A ring-type current transformer sits round each cable bushing of a fault-protected feeder. It measures the phase current and also powers the overcurrent board. This part is its magnetic core.

- The primary is the bushing's single conductor, 600 A at 60 Hz. The secondary has 600 turns and gives 1 A.
- At load current the secondary must drive a rectifier that holds 27.5 V.
- The winding adds 3 mm on every face of the core, and cast resin another 5 mm.
- The finished transformer slides over a resin shank of 76 mm diameter. The shank is straight for 50 mm inside the tank wall.
- Neighbouring shanks stand 165 mm apart, each with its own transformer.
- It works in dry gas, sealed for life.
- Yearly need: 240.

The core needs enough steel to support the board's voltage, inside a ring that still fits the bushing. I wind it from 0.3 mm grain-oriented strip, anneal it to undo the harm that bending does to the steel's permeability, and only then bond the turns with resin. The flux then follows the grain all the way round and crosses no cut joint.

The bore is 92.2 mm. Less 8 mm of winding and resin on each side, that leaves 76.2 mm to slide over the 76 mm shank. The strip is 24 mm wide, so the finished transformer is 40 mm long and stays on the straight 50 mm.

A build of 7.9 mm brings the outside to 108 mm and gives a section of 7.9 x 24 = 190 mm². About 95% of that is steel, 180 mm²; the rest is coating and resin between the turns. At 27.5 V the flux density is 27.5 / (4 x 60 x 600 x 0.00018) ≈ 1.06 T, which leaves room below saturation for the winding's own voltage drop. Finished transformers are 124 mm across, so 41 mm stays free between neighbours.

CAD program (build123d, mm):

```python
"""CT core."""

from build123d import *

CUT = Mode.SUBTRACT
CT_BORE = 76.2
CT_D = 124
CT_H = 40
CT_COVER = 5
CT_WIRE = 3
outer = CT_COVER + CT_WIRE
inner = None

wide = (CT_D - CT_BORE) / 2
with BuildPart() as ring:
    with BuildSketch(Plane.XZ):
        with Locations(((CT_D + CT_BORE) / 4, 0)):
            Rectangle(wide - 2 * outer, CT_H - 2 * outer)
            if inner:
                Rectangle(wide - 2 * inner, CT_H - 2 * inner, mode=CUT)
    revolve(axis=Axis.Z)

result = ring.part
```
